The first reduction after a micro servo's motor is made by this small gear, which spins at about 14,000 rpm on a fixed 1 mm pin. Heights are from its underside, on a plastic pad; a plastic stop above keeps it down at 2.15 mm. The motor's pinion, 2.85 mm away, has 10 teeth of module 0.2, 20°, profile shift +0.55, tip 2.57 mm, and spans -0.3 to 0.7. The next wheel, 5.55 mm away, has 45 teeth of module 0.2, profile shift -0.29, tip 9.36 mm, and spans 0.95 to 1.65. The case wall is 2.2 mm from the pin. The two meshes together must give about 8:1. The gear carries 2.9 mN m at stall, and 100,000 a year are wanted.

With 45 teeth on the next wheel, a 10-tooth pinion here gives 4.5:1, which leaves 1.8:1 for the motor's mesh. That makes an 18-tooth wheel. At 3.96 mm across it clears the case wall by about 0.2 mm.

Module 0.2 teeth with the pinion set directly on the wheel can't be hobbed, so the gear is moulded in one piece from 42CrMo4 powder. The bore is broached to 1.02 mm, and the gear is then hardened to 52 HRC and tumbled. Only 0.32 mm of steel lies between bore and pinion roots, enough for the small torque.

The wheel is 0.6 mm thick because the force on it is only 2.9 mN m / 1.83 mm = 1.6 N. The pinion is 1.4 mm long and covers the next wheel at both ends. Together they stand 2 mm high, which leaves 0.15 mm of end play. The pinion's conical end leads the next wheel into mesh as it is lowered.

CAD program (build123d, mm):

```python
"""First gear."""

from collections import namedtuple
from math import acos, asin, cos, hypot, pi, radians, sin, sqrt, tan
from build123d import *

LEAD_IN, SMALL_LEAD_IN = 0.3, 0.2
Gear = namedtuple("Gear", "module teeth shift tip_d root_d width pressure_angle", defaults=[20])
FIRST_WHEEL = Gear(0.2, 18, -0.28, 3.96, 3.02, 0.6)
FIRST_PINION = Gear(0.2, 10, 0.55, 2.57, 1.66, 1.4)
BACKLASH, ROOT_FILLET = 0.012, 0.3  # off each gear's teeth; in modules
TOOTH_LEAD_IN, TOOTH_TAPER = 0.25, 60  # the pinion's end is conical: it leads the next wheel in, and only its hub meets the stop above
RUNNING_PLAY = 0.02
FIRST_PIN_D = 1
TOP_HUB_D = 2.4
GATE_R, GATE_DIMPLE_D, GATE_DIMPLE_DEPTH = 3, 1.3, 0.1  # a sunk gate, only for wheels over 6 mm across the roots; this one has none
ON_BASE, HANGING = (Align.CENTER, Align.CENTER, Align.MIN), (Align.CENTER, Align.CENTER, Align.MAX)


def spot(r, angle):
    return (r * cos(angle), r * sin(angle))


def tooth_outline(gear, root_fillet=ROOT_FILLET):
    """Involute teeth with rounded roots, the first one on +x. Under the base circle the flanks are radial."""
    alpha, pitch = radians(gear.pressure_angle), 2 * pi / gear.teeth
    base, root, tip = gear.module * gear.teeth / 2 * cos(alpha), gear.root_d / 2, gear.tip_d / 2
    thickness = gear.module * (pi / 2 + 2 * gear.shift * tan(alpha)) - BACKLASH

    def half(r):
        roll = acos(min(base / r, 1))
        return thickness / (gear.module * gear.teeth) + tan(alpha) - alpha - tan(roll) + roll

    # The fillet meets the flank at the radius foot, and the root circle at the angle toe.
    blend = root_fillet * gear.module
    centre = root + blend
    if centre > hypot(base, blend):
        foot, toe = hypot(base, sqrt(centre ** 2 - base ** 2) - blend), half(centre) + blend / base
    else:
        foot, toe = sqrt(centre ** 2 - blend ** 2), half(base) + asin(blend / centre)
    start = max(foot, base)
    radii = [start + (tip - start) * t for t in (0, 0.15, 0.4, 0.7, 1)]
    with BuildSketch(mode=Mode.PRIVATE) as outline:
        with BuildLine():
            for a in (k * pitch for k in range(gear.teeth)):
                for side in (-1, 1):
                    Spline([spot(r, a + side * half(r)) for r in radii])
                    if start > foot:
                        Line(spot(foot, a + side * half(foot)), spot(start, a + side * half(start)))
                    if blend:
                        RadiusArc(spot(root, a + side * toe), spot(foot, a + side * half(foot)), -side * blend)
                ThreePointArc(spot(tip, a - half(tip)), spot(tip, a), spot(tip, a + half(tip)))
                ThreePointArc(spot(root, a + toe), spot(root, a + pitch / 2), spot(root, a + pitch - toe))
        make_face()
    return outline.sketch


def socket(at, z, d, depth, end_d=None, lead_in=LEAD_IN):
    """A round seat with a lead-in at z; it goes up if depth is positive, and tapers to end_d if that is given."""
    lead = lead_in if depth > 0 else -lead_in
    with BuildPart(mode=Mode.PRIVATE) as seat:
        with BuildSketch(Plane.XZ):
            Polygon((0, z), (d / 2 + lead_in, z), (d / 2, z + lead), ((end_d or d) / 2, z + depth), (0, z + depth), align=None)
        revolve(axis=Axis.Z)
    return Pos(*at) * seat.part


def pinion_blank(pinion, lead_in):
    """A pinion on z = 0, with a conical end."""
    tip = pinion.tip_d / 2
    with BuildPart(mode=Mode.PRIVATE) as part:
        with BuildSketch():
            add(tooth_outline(pinion))
        extrude(amount=pinion.width)
        end, rise = tip - lead_in * tan(radians(TOOTH_TAPER)), tan(radians(TOOTH_TAPER))
        with Locations((0, 0, pinion.width)):
            Cone(end + pinion.width * rise, end, pinion.width, align=HANGING, mode=Mode.INTERSECT)
    return part.part


def gate_dimple():
    return Pos(GATE_R, 0) * Cone(GATE_DIMPLE_D / 2, GATE_DIMPLE_D / 2 - GATE_DIMPLE_DEPTH, GATE_DIMPLE_DEPTH, align=ON_BASE, mode=Mode.PRIVATE)


wheel = FIRST_WHEEL
pinion = FIRST_PINION
axle_d = FIRST_PIN_D
hub_top = None
lead_in = SMALL_LEAD_IN

with BuildPart() as part:
    with BuildSketch():
        add(tooth_outline(wheel))
    extrude(amount=wheel.width)
    with Locations((0, 0, wheel.width)):
        add(pinion_blank(pinion, TOOTH_LEAD_IN))
    if hub_top:
        Cylinder(TOP_HUB_D / 2, hub_top, align=ON_BASE)
    if wheel.root_d > 2 * GATE_R:
        add(gate_dimple(), mode=Mode.SUBTRACT)
    add(socket((0, 0), 0, axle_d + RUNNING_PLAY, hub_top or wheel.width + pinion.width, lead_in=lead_in), mode=Mode.SUBTRACT)

result = part.part
```
